This is a pipetting channel's backbone: it joins cylinder, piston drive and lift. y runs from the tip's axis toward the lift rail, z up from the cylinder's top face.

- **Cylinder:** under z 0, back to y 35. It must seat repeatably, as neighbouring noses pass 0.4 mm apart. Its gland stands on top, up to z 5 and back to y 20.6.
- **Guide block:** face at y 44, centre z 22; M2 threads 12 mm across, 13 mm along.
- **Lift nut:** y 38, flange on z 40, shank 6.03 x 6 mm; its 3 mm screw continues below.
- **Lift stops:** meet z 0 behind y 41, and z 40 behind y 42.5.
- **Lift motor and plate:** behind y 30.5, above z 45.
- **Piston motor:** y 13, face at z 69, 6 mm pilot, two M1.6 threads 10 mm apart; 4 N.
- **Piston carrier:** its top rises from z 11 and must stop at z 57. An 8 mm nut at y 13 stands 7 mm above it.
- **Room:** neighbours 9.5 mm either side; opposed channels reach y 4.3.

Make 600 yearly.

All the interfaces are centred on one plane, so the frame is one profile, 17 mm wide, milled from aluminium 6061-T6. That leaves 1 mm to the next channel.

- **Lower block:** y 21 to 44 and 40 mm high. Four M2 x 25 screws pass through it into the guide block. Its top and underside meet the lift stops, and a 6 mm bore takes the nut and clears the screw.
- **Cylinder seat:** two 2.5 mm dowels, 9 mm apart, fix the cylinder's place and angle. One M3 screw between them holds it.
- **Spine:** above the block the back steps in to y 27.5, 3 mm clear of the lift motor.
- **Motor lug:** 3 mm thick. The piston's 4 N acts 8 mm out from the spine: 32 / 25.5 = 1.3 MPa.
- **Stop lip:** hangs from the lug's front edge down to z 57. It meets the carrier 1.5 mm in front of the nut. Its front, at y 5, clears the opposed channels by 0.7 mm.

CAD program (FreeCAD, mm):

```python
"""Channel frame. The cylinder's top face, z 0 in the brief, lies at z 150 here."""

import FreeCAD as App
import Part
from FreeCAD import Vector

X, Y, Z = Vector(1, 0, 0), Vector(0, 1, 0), Vector(0, 0, 1)
PITCH = {1.6: 0.35, 2: 0.4, 2.5: 0.45, 3: 0.5, 4: 0.7, 5: 0.8, 6: 1, 8: 1.25}


def grid(xs, ys, zs):
    """Every point of the given coordinates; each may be one number or several."""
    xs, ys, zs = [v if hasattr(v, "__iter__") else [v] for v in (xs, ys, zs)]
    return [Vector(x, y, z) for x in xs for y in ys for z in zs]


def pair(half, middle=0):
    return middle + half, middle - half


def shift(points, by):
    return [p + by for p in points]


STROKE = 46
DRIVE_Y = 13
LIFT_Y = 38
PIN_D = 2.5
EJECT = 5
YOKE_Z = 34
YOKE_T = 6
RELEASE = EJECT * PITCH[4] / PITCH[3]  # only sets the cylinder's lower end, which the frame doesn't use
CYLINDER_Z = (YOKE_Z + YOKE_T + RELEASE, 150)
GLAND_T = 5
FRAME_Y = (21, 44)
FRAME_TOP = 190
BLOCK_Z = 172
PISTON_Z = 219
CYLINDER_SCREWS, CYLINDER_PINS = [grid(0, ys, CYLINDER_Z[1]) for ys in (28, pair(4.5, 28))]


def slab(span, *corners):
    """Extrudes a polygon in (y, z) between two places along x; a third number rounds that corner."""
    points = [Vector(min(span), c[0], c[1]) for c in corners]
    solid = Part.Face(Part.makePolygon(points + points[:1])).extrude(X * abs(span[1] - span[0]))
    for u, v, *radius in corners:
        if radius:
            edges = [e for e in solid.Edges
                     if all(abs(p.Y - u) < 1e-4 and abs(p.Z - v) < 1e-4 for p in e.Vertexes)]
            solid = solid.makeFillet(radius[0], edges)
    return solid


def holes(points, way, d, depth):
    return [Part.makeCylinder(d / 2, depth, p, way) for p in points]


def cones(points, way, d, depth):
    return [Part.makeCone(d / 2, 0, depth, p, way) for p in points]


def tapped(points, way, size, depth):
    """Blind threads, with the tap drill three pitches deeper."""
    core, deep = size - PITCH[size], depth + 3 * PITCH[size]
    return (holes(points, way, size, depth)
            + holes(points, way, core, deep)
            + cones(shift(points, way * deep), way, core, 0.3 * core))


def reamed(points, way, d, depth):
    """Blind fitting holes, with the drill 1 mm deeper."""
    return holes(points, way, d, depth) + holes(points, way, round(d - 0.2, 1), depth + 1)


def motor_seat(at, way, across, depth):
    """Pilot and two screw holes of a 15 mm stepper."""
    return holes([at], way, 6.1, depth) + holes([at + across * 5, at - across * 5], way, 1.8, depth)


FRAME_SCREWS = grid(pair(6), FRAME_Y[0], pair(6.5, BLOCK_Z))

(front, back), low, lug = FRAME_Y, CYLINDER_Z[1], PISTON_Z - 3
stop = low + GLAND_T + YOKE_T + STROKE
frame = slab(pair(8.5), (front, low), (back, low), (back, FRAME_TOP), (27.5, FRAME_TOP, 2.1), (27.5, PISTON_Z), (5, PISTON_Z),
             (5, stop), (7.5, stop), (7.5, lug, 2.1), (front, lug, 2.1))
cuts = motor_seat(Vector(0, DRIVE_Y, PISTON_Z), -Z, X, 3)
cuts += holes(grid(0, LIFT_Y, low), Z, 6, FRAME_TOP - low)
cuts += holes(FRAME_SCREWS, Y, 2.4, back - front)
cuts += tapped(CYLINDER_SCREWS, Z, 3, 7)
cuts += reamed(CYLINDER_PINS, Z, PIN_D + 0.01, 5)
for tool in cuts:
    frame = frame.cut(tool)

result = frame.removeSplitter()
Part.show(result)
```
